A rod antenna stands at each outer front corner of a boat's aft deck. Design the piece inside the hull that its socket is screwed to. The deck is 4 mm polyethylene, too soft to hold threads.

Datum: the antenna's axis, at the deck's underside.
- The socket has a 16 mm stem and four M3 screws on an 18.3 mm square. The screws reach 4.2 mm below the deck.
- The deck's inside edges run 15 mm from the axis, forward and outboard.
- A screw boss, 21 mm across and 12 deep, hangs 22 mm aft and 22 mm inboard.
- The corner of a hatch coaming lies beyond that boss. With the radius at its root, it fills only the space that is both more than 22 mm aft and more than 22 mm inboard.

The port and starboard surroundings are mirror images. A 5 g knock on the 130 g antenna puts 6.5 N at 200 mm above the deck, or 1.3 N m. The air inside is damp. Quantity: 200 a year.

A square plate big enough to spread 1.3 N m over soft plastic would hit the screw boss. An L-shape goes round it. Its two arms reach 50 mm from the axis, along the stiff edges of the deck, and are 22.5 mm wide.

The outer edges lie 13 mm from the axis, 2 mm inside the deck's limits. The inner corner has a 12 mm radius. That leaves about 4 mm of metal beside the nearest M3 thread and still clears the boss by nearly 2 mm. The L is symmetric about its diagonal, so one plate, turned by 90 degrees, serves both sides.

I laser cut it from 4.76 mm aluminium 5052-H32, then drill and tap the four holes in a jig. That thickness gives the M3 screws their full 4.2 mm of thread. If one arm took the whole moment, it would see 1,300 / 85 = 15 MPa.

The part in FreeCAD (millimetres):

```python
"""Antenna plate. Its arms carry a push on the antenna along both edges of the deck.

z = 0 is the plate's lower face; the deck's underside lies on its upper face, at z = 4.76.
The antenna's axis is x = y = 0. As drawn it fits the port side, with x aft and y inboard.
"""

import FreeCAD as App
import Part
from FreeCAD import Vector

STEM_HOLE = 16.5
NUT_PLATE = 4.76
N_PITCH = 18.3
ANTENNA_PLATE = (13, 9.5, 50)


def square(pitch):
    return [Vector(a * pitch / 2, b * pitch / 2, 0) for a in (-1, 1) for b in (-1, 1)]


def outline(*points, height):
    """A polygon's prism; each corner is rounded to the radius in its third number."""
    corners = [Vector(x, y, 0) for x, y, r in points]
    solid = Part.Face(Part.makePolygon(corners + corners[:1])).extrude(Vector(0, 0, height))
    for x, y, r in points:
        middle = Vector(x, y, height / 2)
        edges = [e for e in solid.Edges if e.CenterOfMass.distanceToPoint(middle) < 0.001]
        solid = solid.makeFillet(r, edges)
    return solid


def flange_holes(pitch, d, height):
    """The hole for a socket's stem and the four for its screws."""
    stem = Part.makeCylinder(STEM_HOLE / 2, height)
    return stem.multiFuse([Part.makeCylinder(d / 2, height, p) for p in square(pitch)])


outer, inner, arm = ANTENNA_PLATE
plate = outline((-outer, -outer, 4), (arm, -outer, 4), (arm, inner, 4), (inner, inner, 12), (inner, arm, 4), (-outer, arm, 4), height=NUT_PLATE)
plate = plate.cut(flange_holes(N_PITCH, 3, NUT_PLATE))  # M3

result = plate
Part.show(result)
```
